This is the jaw that swings in a locking hand clamp, 50,000 a year. Take its pivot as the datum, X back along the handle, Y up.

It turns on a 6.35 mm rivet in a slot 7.7 mm wide. A lever straddles it with ears 8.1 mm apart, on another 6.35 mm rivet at (0, -38), and pushes it shut with 6.5 kN. A return spring pulls at (4, -23) through a hook of 1 mm wire, whose bow is 5 mm wide inside and 7 mm outside. The hook has to pass through the slot with the jaw.

At (-102, -32.5) a pad rocks on a 4.85 mm rivet, its ears 8.4 mm apart. Its shoe lies 10.7 mm above the rivet, at 15° to X, rising toward the pivot. Let it tilt 32° with its inner end down and 5° the other way. It carries 2 kN. The work may have a lip hanging 30 mm down, 60 mm in from the pad.

The jaw has to reach round the lip and take 2 kN at the pad, so I make it a C in 42CrMo4, drop forged, drilled and hardened to 44 HRC. At 7 mm thick it runs in the slot with 0.35 mm each side. The back of the C is about 22 mm wide at its narrowest and sees up to 2,000 N × 89 mm, some 315 MPa before allowing for the curve.

Each side has a field sunk 1.5 mm round the spring's hole. That leaves a 4 mm web, so the 5 mm bow fits over it and the hook stays within the jaw's own 7 mm. The fields have sloped walls, so the forging dies can form them.

The nose is round, 10.65 mm in radius, and the pad's hole is 5.5 mm. The shoe therefore bears on the nose, not on the rivet. Flanks at 32° and 5° stop the pad.

The part in CadQuery (millimetres):

```python
"""Moving jaw."""

from math import cos, radians, sin, tan
import cadquery as cq

TILT = 15
JAW_PIVOT = (0, 0)
LEVER_PIVOT = (0, -38)
LOWER_PAD = (-102, -32.5)
SIDE_PLAY = 0.35
NOSE_PLAY = 0.05
BRAZE_GAP = 0.05
MAIN_RIVET = (6.5, 9.5, 3)
PAD_T = 1.8
PAD_FACE = 12.5
JAW_T = 7
LAND_H, TIP_LAND_D = SIDE_PLAY - BRAZE_GAP, 11  # raised faces for the pad's ears
DRAFT, JAW_EDGE, FIELD_DEPTH, FIELD_SLOPE = 5, 1, 1.5, 30
TIP_R = PAD_FACE - PAD_T - NOSE_PLAY
MOVING_TIP_OUT = 10.5
MOVING_TIP_IN = 10.5
MOVING_FLANKS = (32, 5)
TIP_HOLE = 5.5  # the pad floats in a wide hole, so that its shoe bears on the nose
SPRING_HOLE, SPRING_HOLE_D = (4, -23), 3
MOVING_ARM = [(-95.5, -88.5, 19), (-7.5, -75, 19), (-4.5, -52.5, 9), (8.5, -43.5, 7)]
MOVING_ROOT = [(6.5, 7, 6.5), (-5, 7, 6.5), (-12, -3, 8)]
MOVING_WINDOW = [(-26.5, -8.5, 5), (-26, -56.5, 9), (-87, -67, 11)]
FIELD = [(12, -12, 0), (-8, -12, 8), (-19, -22, 10), (-19, -44, 1.5), (-15.5, -44, 1.5), (-9, -27.5, 11), (12, -29, 0)]
MOVING_HOLES = [(JAW_PIVOT, MAIN_RIVET[0]), (LEVER_PIVOT, MAIN_RIVET[0]), (LOWER_PAD, TIP_HOLE), (SPRING_HOLE, SPRING_HOLE_D)]


def turned(point, angle, origin=(0, 0)):
    """A point or corner, turned by angle and moved to origin."""
    x, y, c, s = *point[:2], cos(radians(angle)), sin(radians(angle))
    return (origin[0] + x * c - y * s, origin[1] + x * s + y * c, *point[2:])


def outline(corners):
    """A sketch through corners, each rounded by its radius."""
    sketch = cq.Sketch().polygon([c[:2] for c in corners + corners[:1]])
    for x, y, radius in corners:
        if radius:
            sketch = sketch.vertices(cq.selectors.NearestToPointSelector((x, y, 0))).fillet(radius).reset()
    return sketch


def forging(corners, tip):
    """An arm with draft from its middle plane, rounded edges, and a land round the pad's rivet."""
    land = (
        cq.Workplane("XY", origin=(*tip, JAW_T / 2))
        .circle(TIP_LAND_D / 2)
        .extrude(LAND_H, taper=FIELD_SLOPE)
    )
    return (
        cq.Workplane("XY")
        .placeSketch(outline(corners))
        .extrude(JAW_T / 2, taper=DRAFT)
        .faces(">Z")
        .edges()
        .fillet(JAW_EDGE)
        .union(land)
        .mirror("XY", union=True)
    )


def jaw_tip(rivet, inward, out, flanks, up):
    """A round nose, with two flanks that stop the pad."""
    inner, outer = flanks
    corners = [(inward, inward * tan(radians(inner)) - TIP_R / cos(radians(inner)), 2),
               turned((0, -TIP_R / cos(radians(inner + outer) / 2), TIP_R), (inner - outer) / 2),
               (-out, out * tan(radians(outer)) - TIP_R / cos(radians(outer)), 2)]
    return [turned((x, up * y, r), TILT, rivet) for x, y, r in corners]


MOVING_OUTLINE = jaw_tip(LOWER_PAD, MOVING_TIP_IN, MOVING_TIP_OUT, MOVING_FLANKS, -1) + MOVING_ARM + MOVING_ROOT + MOVING_WINDOW


def moving_jaw_forging():
    field = (
        cq.Workplane("XY", origin=(0, 0, JAW_T / 2 - FIELD_DEPTH))
        .placeSketch(outline(FIELD))
        .extrude(FIELD_DEPTH + 1, taper=-FIELD_SLOPE)
    )
    return forging(MOVING_OUTLINE, LOWER_PAD).cut(field).cut(field.mirror("XY"))


def drill(body, holes):
    for at, diameter in holes:
        body = body.cut(cq.Workplane("XY", origin=(*at, -JAW_T)).circle(diameter / 2).extrude(2 * JAW_T))
    return body


result = drill(moving_jaw_forging(), MOVING_HOLES)
```
